Please design the piece between a granite measuring frame and the moving table beneath it.

The table's top is z = 0, and the origin is its centre. It measures 220 x 152, with M6 threads 15 deep at x = ±34 and ±92, y = ±66. Two 6 mm dowels stand 10 up at (-55, -46) and (55, 46).

The frame's lapped underside must lie at z = 32. The frame is 110 wide and centred, its long edges are chamfered by 4, and it runs far beyond the table at both ends. It has M8 threads, 24 deep, at x = 0 and ±75, y = ±28, and bushes for 6 mm dowels at x = ±40, y = 0. Tighten the M8 to 12 N m at most. Once the frame is bolted down, a cable duct is fixed along its side at y = 55; it stands out to y = 69, from 57.5 to 79.5 above the underside.

Frame and sensors weigh about 93 kg and stop at up to 3.4 m/s². The frame comes down on a hoist, and once it is there nobody can reach underneath. Yearly need: 60.

Access settles the shape. The frame's own screws have to come from below, and the last joint must be made from above. So this piece is first screwed under the frame on the bench and then bolted down beside it.

It is a 6061 plate, 220 x 152 x 28, milled with a pad 200 x 100 standing 4 higher. The stone's flat is 110 - 2 x 4 = 102 wide, so the pad stays inside the chamfers, and only the pad has to be finished to suit the lapped face.

The eight M6 heads lie at y = ±66. Their counterbores begin at 60.5, clear of the stone at 55, so a straight key reaches them as long as the duct is off. The duct will overhang the four at y = 66, so these are tightened before it is fitted. The six M8 heads are sunk 10 into the underside, and M8 x 40 screws then reach 18 into the stone's threads.

At 12 N m each M8 clamps with about 7.5 kN, 45 kN in all. Even with a friction of only 0.1 that holds 4.5 kN sideways, against 93 x 3.4 = 316 N in a stop. Dowels are pressed in at the top; the lower holes, 12 deep, slip over the table's.

The model, in OpenSCAD:

```openscad
// Adapter. Screwed under the frame, which stands on its raised pad, and then down to the table.

$fn = 96;
eps = 0.01;

SIDES = [-1, 1];
M6_CLEARANCE = 6.6;
M8_CLEARANCE = 9;
M6_COUNTERBORE = 11;
M8_COUNTERBORE = 14;
LEAD_IN = 0.5;  // chamfer on dowel holes
DOWEL = 6;
// reamed for a press and for a slip fit
DOWEL_TIGHT = DOWEL - 0.02;
DOWEL_FREE = DOWEL + 0.03;
MODULE_W = 152;
RIB_Y = 46;
TABLE_L = 220;
TABLE_DOWELS = [[-55, -RIB_Y], [55, RIB_Y]];
ADAPTER_T = 28;
PAD_L = 200;
PAD_W = 100;
PAD_T = 4;
ADAPTER_SCREWS = [for (x = [-92, -34, 34, 92], side = SIDES) [x, side * 66]];
FRAME_SCREWS = [for (x = [-75, 0, 75], side = SIDES) [x, side * 28]];
FRAME_DOWELS = [for (side = SIDES) [side * 40, 0]];
M6_SINK = 6.5;
M8_SINK = 10;

top = ADAPTER_T + PAD_T;

// Holes go down from z = 0.
module drilled(d, depth) {
    translate([0, 0, -depth])
        cylinder(d = d, h = depth + eps);
}

// A blind reamed hole, drilled 1 deeper.
module dowelled(d, depth) {
    drilled(d, depth);
    drilled(DOWEL - 0.2, depth + 1);
    translate([0, 0, -LEAD_IN])
        cylinder(r1 = d / 2, r2 = d / 2 + LEAD_IN + eps, h = LEAD_IN + eps);
}

// A through hole with a sunk head.
module counterbored(clearance, counterbore, sink, depth) {
    drilled(counterbore, sink);
    drilled(clearance, depth + eps);
}

module from_above(points, z) {
    for (p = points)
        translate([p[0], p[1], z])
            children();
}

module from_below(points) {
    for (p = points)
        translate([p[0], p[1], 0])
            rotate([180, 0, 0])
                children();
}

module adapter() {
    difference() {
        union() {
            translate([-TABLE_L / 2, -MODULE_W / 2, 0])
                cube([TABLE_L, MODULE_W, ADAPTER_T]);
            translate([-PAD_L / 2, -PAD_W / 2, 0])
                cube([PAD_L, PAD_W, top]);
        }
        from_above(ADAPTER_SCREWS, ADAPTER_T)
            counterbored(M6_CLEARANCE, M6_COUNTERBORE, M6_SINK, ADAPTER_T);
        from_below(FRAME_SCREWS)
            counterbored(M8_CLEARANCE, M8_COUNTERBORE, M8_SINK, top);
        from_below(TABLE_DOWELS)
            dowelled(DOWEL_FREE, 12);
        from_above(FRAME_DOWELS, top)
            dowelled(DOWEL_TIGHT, 12);
    }
}

adapter();
```
